For the bench and for briefings, a 7 kg drone rests on two upright cradle plates. This is the base of the front one. Datum: the middle of the upright, on the centreline.

- Upright: 3 mm thick and 430 wide, with two tabs on its lower edge, 30 x 3 mm, centred 132 to each side.
- The drone's own foam landing pads reach the table as well: one pair ends 113 mm ahead of the upright, and the next starts 40 mm behind it. Keep 20 mm clear of both.
- Load: about 51 N straight down.
- It should look unobtrusive beside the aircraft and lie flat.
- 60 a year.

Clear acrylic, 3 mm thick, draws no attention from the aircraft and comes off the laser with a clean edge. The foot lies flat on the table, so 51 N hardly stresses it; its job is to keep the upright from falling over.

The landing pads decide the plan. The foot runs 86 mm ahead of the upright and only 10 behind, which leaves 27 mm to the front pads and 30 to the rear ones. At 470 mm wide it reaches 20 past the upright on each side. The corners have a radius of 4.

Two slots of 30.15 x 3.15 mm take the tabs, which are cemented in. That play is small for acrylic sheet, whose thickness varies, so some slots may need easing.

The model, in OpenSCAD:

```openscad
// Stand foot.

$fn = 96;

slot_play = 0.15;
stand_t = 3;
stand_tab = 30;

// Front foot: width, depth, place of the tabs
width = 470;
depth = 96;
tab = 132;
corner_r = 4;

eps = 0.01;

module rectangle_rounded(w, d, r) {
    offset(r = r)
        square([w - 2 * r, d - 2 * r], center = true);
}

module stand_foot() {
    difference() {
        linear_extrude(height = stand_t)
            translate([0, 10 - depth / 2])
                rectangle_rounded(width, depth, corner_r);

        for (x = [tab, -tab])
            translate([x, 0, stand_t / 2])
                cube([stand_tab + slot_play, stand_t + slot_play, stand_t + 2 * eps], center = true);
    }
}

stand_foot();
```
